Two of these locate a rack of sample vessels on a drawer, so that probes from above find the vessels. Each stands upright on a 2 mm sheet with a 4.5 mm hole and is held from beneath. The rack's foot is 10 mm thick; one pin enters a round hole of 14.5 mm, the other a slot 14.5 wide and 17 long. The operator lowers the rack, which weighs up to 9.7 kg full, without seeing the pins, and may be 5 mm off. Above the sheet 60 mm is free. Sea water and iodine solution drip here, and the drawer is sometimes shut with a bang. The need is 240 a year.

Blind loading settles the shape. The pin is 14 mm across, 0.5 mm less than the hole, and its top 10 mm taper to a 3 mm tip. With the tip's radius at 1.5 and the hole's at 7.25, the rack is still caught when it is 5.75 mm off, and the cone draws it in. Below the cone, 8 mm of full diameter lies within the 10 mm foot and takes the sideways knock of a drawer that is banged shut.

It is turned from 14 mm bright bar, so the outside diameter needs no cut. The bar was chosen in 304, but that pits where sea water and iodine dry on it, even when passivated; it must be changed to 316, passivated, before the pin is made. Iodine can pit 316 too, so spills are rinsed off. An M4 thread, 8 mm deep from the flat end, takes a screw through the sheet. The tapping hole ends about 10 mm up, where the cone is still more than 11 mm across. Total height is 18 mm, so the rack needs only a short lift to come free.

CAD program (CadQuery, mm):

```python
"""Rack pin."""

import cadquery as cq

PITCH = {3: 0.5, 4: 0.7, 5: 0.8, 6: 1, 8: 1.25, 10: 1.5}
THREAD = {"rack pin": 8, "axle": 10, "saddle": 10, "arm": 12, "arm cover": 8, "cheek": 12, "spine": 12, "retainer": 7, "buffer": 8, "coupling cover": 5,
          "lock pin": 10, "slide": 9, "head plate": 13.5, "head": 8, "clip": 7, "tip": 12.5}  # depths of blind threads
PIN_D = 14
PIN_H = 18
PIN_NOSE = (3, 10)


def tap(body, m, depth):
    """Blind threads, drilled three pitches deeper."""
    return (
        body.copyWorkplane(cq.Workplane("XY"))
        .circle(m / 2)
        .cutBlind(depth)
        .copyWorkplane(cq.Workplane("XY"))
        .circle((m - PITCH[m]) / 2)
        .cutBlind(depth + 3 * PITCH[m])
    )


pin = (
    cq.Workplane("XZ")
    .polyline([
        (0, 0),
        (PIN_D / 2, 0),
        (PIN_D / 2, PIN_H - PIN_NOSE[1]),
        (PIN_NOSE[0] / 2, PIN_H),
        (0, PIN_H),
    ])
    .close()
    .revolve(360, (0, 0, 0), (0, 1, 0))
)
pin = tap(pin, 4, THREAD["rack pin"])

result = pin
```
